- Moving contact arm for one pole of a 100 A main breaker. It snaps open and shut.
- Datum: the arm's turning axis, pole closed.
- Handle: two open sockets, 3.4 mm across, facing back, beside an 8.2 mm slot. The arm turns up to 68° in them.
- Contact tip, 6 x 6 mm: its back lies 11.7 mm left, its centre 27.3 mm back. It needs about 10 N.
- Arc plates start 31.6 mm back. The swinging tip dips into their 9.4 mm wide notches.
- Spring, 7.2 mm across, 55 N, in the mid-plane: from a 2 mm cross pin 6.2 mm left and 22.9 mm back to a point 4.4 mm left and 5.2 mm forward.
- Two flexible leads: 1.3 mm right, 8.3 mm back, 5.2 mm either side of the mid-plane.
- A trip pin, 12 mm long, pushes right from 12 mm left and 5 mm back to open the arm.
- 200,000 a year.

The arm has to carry 100 A, turn freely in open sockets and straddle its own spring. I stamp it from 1.5 mm copper as a U and silver plate it. The legs stand 8.4 mm apart, which clears the 7.2 mm spring.

The spring's line passes 4.7 mm from the turning axis, so the contact force is 55 x 4.7 / 27.3 = 9.5 N.

The web backs the tip's front half; only a 6 mm wide tongue reaches on behind its rear half. The full 11.4 mm web carried that far would strike the arc plates as it swings.

Each leg ends in a 3.2 mm round toe on a 1.6 mm neck. A neck as wide as the toe would jam against the socket before the arm was fully open. The necks carry no current, because the leads join behind them. Where the web meets each leg, 50 A passes through 6 x 1.5 = 9 mm², or 5.6 A/mm², which I accept over so short a path.

A shoulder on each leg takes the trip pin's push.

The part in build123d (millimetres):

```python
"""Contact arm. Its toes turn in the handle; a tongue of its web carries the moving tip through the arc plates.

Drawn closed, x to the right and y forward; the turning axis is not the origin but runs along z through SOCKET, at x -7.3, y 42.3.
"""

from build123d import *

HUB = (-10, 54)
FIXED_X = -23
TIP, TIP_Y = (2, 6, 6), 15
ARM = 1.5
ARM_HALF = 5.7
ARM_BEND = 1.2
ARM_TOE = 1.6
ARM_NECK = 1.6
ARM_X = FIXED_X + 2 * TIP[0]
ARM_WEB = (TIP_Y, 21)
SOCKET, TAIL = (tuple(Vector(HUB) + Vector(0, -r).rotate(Axis.Z, angle))[:2] for r, angle in ((12, 13), (18, 84)))
ARM_OUTLINE = [(-16, ARM_WEB[0]), (-10, ARM_WEB[0], 1.5), (-8.4, 21.5), (-6, 25, 3), (-6, 36.2, 0.4), (-17, 36.2, 0.8), (-17, 34, 1),
               (-14, 31, 3), (-14.6, 25, 3), (-16, 22.5)]
ANCHOR = (-13.5, 19.4)
CUT = Mode.SUBTRACT


def outline(points):
    """A polygon; a third number rounds that corner."""
    with BuildSketch() as sketch:
        Polygon(*[p[:2] for p in points], align=None)
        for x, y, r in (p for p in points if p[2:] and p[2]):
            fillet(sketch.vertices().sort_by_distance((x, y, 0))[0], r)
    face = sketch.face()
    return face if face.normal_at().Z > 0 else -face


def oblong(x0, x1, y0, y1, r=0):
    return outline([(x0, y0, r), (x1, y0, r), (x1, y1, r), (x0, y1, r)])


def disc(at, d):
    return Pos(*at) * Face(Wire.make_circle(d / 2))


def band(path, thick):
    """The section of a bent sheet or rib along its centre line; a third number is the inside radius."""
    points, left, right = [Vector(p[:2]) for p in path], [], []
    ways = [(b - a).normalized() for a, b in zip(points, points[1:])]
    for p, corner, u, v in zip(points, path, ways[:1] + ways, ways + ways[-1:]):
        mitre = (u + v).rotate(Axis.Z, 90) * thick / 2 / (1 + u.dot(v))
        for edge, s in ((left, 1), (right, -1)):
            edge.append((*tuple(p + mitre * s)[:2], *[r if s * u.cross(v).Z > 0 else r + thick for r in corner[2:]]))
    return outline(right + left[::-1])


def prism(face, start, end, draft=0, plane=Plane.XY):
    """The face extruded from start to end along the plane's normal; draft narrows it toward the end."""
    solid = Solid.extrude(face, (0, 0, abs(end - start)))
    if draft:
        solid = solid.draft(solid.faces().filter_by(Axis.Z, reverse=True), Plane.XY, draft)
    return plane.location * Pos(0, 0, start) * (solid if end > start else solid.mirror(Plane.XY))


def along_y(face, y0, y1):
    """A section drawn in x and z, extruded along y."""
    return prism(face, -y1, -y0, plane=Plane.XZ)


def channel(web, end, half, thick, r):
    """A U section: the outer face of its web, the end of its legs and half its outer width."""
    x, y = web + (thick if end > web else -thick) / 2, half - thick / 2
    return band([(end, -y), (x, -y, r), (x, y, r), (end, y)], thick)


with BuildPart() as arm:
    with BuildSketch(Plane.XY.offset(-ARM_HALF), Plane.XY.offset(ARM_HALF - ARM)):
        add([outline(ARM_OUTLINE), Pos(*SOCKET) * oblong(-ARM_NECK / 2, ARM_NECK / 2, -8, 0), disc(SOCKET, 2 * ARM_TOE)])
        add(disc(ANCHOR, 2), mode=CUT)
    extrude(amount=ARM)
    add(along_y(channel(ARM_X, ARM_OUTLINE[0][0], ARM_HALF, ARM, ARM_BEND), *ARM_WEB))
    with Locations((ARM_X + ARM / 2, TIP_Y)):
        Box(ARM, TIP[1], 2 * (ARM_HALF - ARM - ARM_BEND))

result = arm.part
```
